The rear arm of a robot's pantograph is 1,200 mm between its end pivots. At each end a pair of 19 mm fork plates holds the pivot, and this part joins the two pairs. Positions run along the arm from the lower pivot.
- The fork plates stand 127 mm apart inside and are welded to its sides. The lower pair ends at 585 mm; the upper pair begins at 910 mm.
- Other links turn between the plates on pivots at 200 and 1,200 mm. Keep 160 mm clear of both.
- Loads: 2.1 kN m of sideways bending, reversing about 1,000 times an hour, and 7 kN along the arm.
- Ends get closed by welded plates.
- Indoor dust.
- 120 a year.

Fatigue at the fork plates' welds decides this part, because the bending reverses millions of times a year. Square tube of 127 mm fills the gap between the plates exactly, so they weld straight on without packing.

With a 9.53 mm wall its section modulus is 149,000 mm³. 2.1 kN m then makes 14 MPa each way, a swing of 28 MPa. The 7 kN along the arm adds 2 MPa.

The ends of the fork plates' welds set that wall. A thick plate that ends on a thinner wall is a class 50 detail, which bears a swing of about 37 MPa without end, before any safety factor. A 6.35 mm wall would swing by 38 MPa from the bending alone, and may crack there. With 9.53 mm the swing is 32 MPa even if the 7 kN reverses too. That leaves a factor of 1.15, enough for welds that can be inspected, as these can. The thicker wall adds 6 kg.

It also makes the tube's corners rounder, 19 mm outside. The designer of the end plates is asked to round their corners to 17 mm instead of 10.7, so that they stay inside the tube's edge.

The tube runs from 400 to 1,030 mm, 630 mm in all. It overlaps the lower plates by 185 mm and the upper ones by 120 mm, for long side seams, and stays clear of both links. The seams take several passes, as the plates' edges stand nearly 10 mm off the tube's rounded corners. It is S235 from stock, sawn square at both ends and otherwise untouched.

The part in build123d (millimetres):

```python
"""Rear tube. It runs along z from its lower end, which lies 400 mm from the arm's lower pivot."""

import math
from build123d import *

def sin(degrees):
    return math.sin(math.radians(degrees))


def tan(degrees):
    return math.tan(math.radians(degrees))


FORK_GAP = 127
REAR_WALL = 9.53  # for the swing at the ends of the fork plates' welds
REAR_DEPTH = 127
REAR_TUBE = (400, 1030)


def outline(corners):
    """A face with straight sides; a third number rounds that corner."""
    ends, edges = [], []
    for a, b, c in zip(corners[-1:] + corners[:-1], corners, corners[1:] + corners[:1]):
        at, radius = Vector(b[:2]), b[2] if len(b) > 2 else 0
        back, on = (Vector(a[:2]) - at).normalized(), (Vector(c[:2]) - at).normalized()
        half = back.get_angle(on) / 2
        ends.append((at + back * radius / tan(half), at + (back + on).normalized() * radius * (1 / sin(half) - 1), at + on * radius / tan(half)) if radius else (at, at))
    for this, following in zip(ends, ends[1:] + ends[:1]):
        if len(this) == 3:
            edges.append(Edge.make_three_point_arc(*this))
        if (following[0] - this[-1]).length > 1e-6:
            edges.append(Edge.make_line(this[-1], following[0]))
    face = Face(Wire(edges))
    return face if face.normal_at().Z > 0 else -face


def oblong(x0, x1, y0, y1, radius=0):
    return outline([(x0, y0, radius), (x1, y0, radius), (x1, y1, radius), (x0, y1, radius)])


def tube_section(w, h, wall):
    return oblong(-w / 2, w / 2, -h / 2, h / 2, 2 * wall) - oblong(wall - w / 2, w / 2 - wall, wall - h / 2, h / 2 - wall, wall)


depth = REAR_DEPTH
wall = REAR_WALL
ends = REAR_TUBE

with BuildPart() as tube:
    extrude(tube_section(depth, FORK_GAP, wall), ends[1] - ends[0])

result = tube.part
```
